A surgeon feeds an instrument by sliding and turning a rod in a hollow steel stick. This part sits on the rod's inner end and limits the feed.
- Rod: 12 mm outside, 4 mm bore; a 2.4 mm instrument shaft passes through.
- Chamber in the stick: 19 mm bore, 33 mm long. At one end is a steel ledge with a 17 mm opening, at the other a plastic face with a 12.1 mm hole.
- Feed between the stops: 25 mm, with free rotation.
- A hand may push or pull with 100 N against either stop.
- It is fitted to the rod before the plastic face closes the chamber, and never comes off again.
- Needed: 50 a year.

The chamber less the feed fixes the length: 33 - 25 = 8 mm. The diameter is 18.8 mm, which leaves 0.1 mm all round for sliding and still laps the steel ledge by 0.9 mm, 0.6 mm of it flat. That ring of contact is about 33 mm², so 100 N presses with 3 MPa.

It is turned from brass, which runs well on the steel bore without grease near the instrument. A 12.05 mm pocket, 6 mm deep, takes the rod. Bonded over about 200 mm², the joint sees 0.5 MPa at 100 N, so no pin or thread is needed. A 2 mm end wall seats the rod squarely, and its 4 mm hole carries on the rod's bore, so the instrument meets no smaller opening.

The model, in OpenSCAD:

```openscad
// Rod collar. Stops the feed both ways

$fn = 96;

GLUE = 0.05;  // play in a bonded seat
CHAMBER_D = 19;
EDGE = 0.3;
ROD_D = 12;
ROD_BORE = 4;
COLLAR_L = 8;

SEAT_Z = 2;  // floor of the rod's seat

bore_r = ROD_BORE / 2;
outer_r = (CHAMBER_D - 0.2) / 2;
seat_r = (ROD_D + GLUE) / 2;

// The half section; outer corners are broken by EDGE
rotate_extrude()
    polygon([
        [bore_r, 0],
        [outer_r - EDGE, 0],
        [outer_r, EDGE],
        [outer_r, COLLAR_L - EDGE],
        [outer_r - EDGE, COLLAR_L],
        [seat_r + EDGE, COLLAR_L],
        [seat_r, COLLAR_L - EDGE],
        [seat_r, SEAT_Z],
        [bore_r, SEAT_Z]
    ]);
```
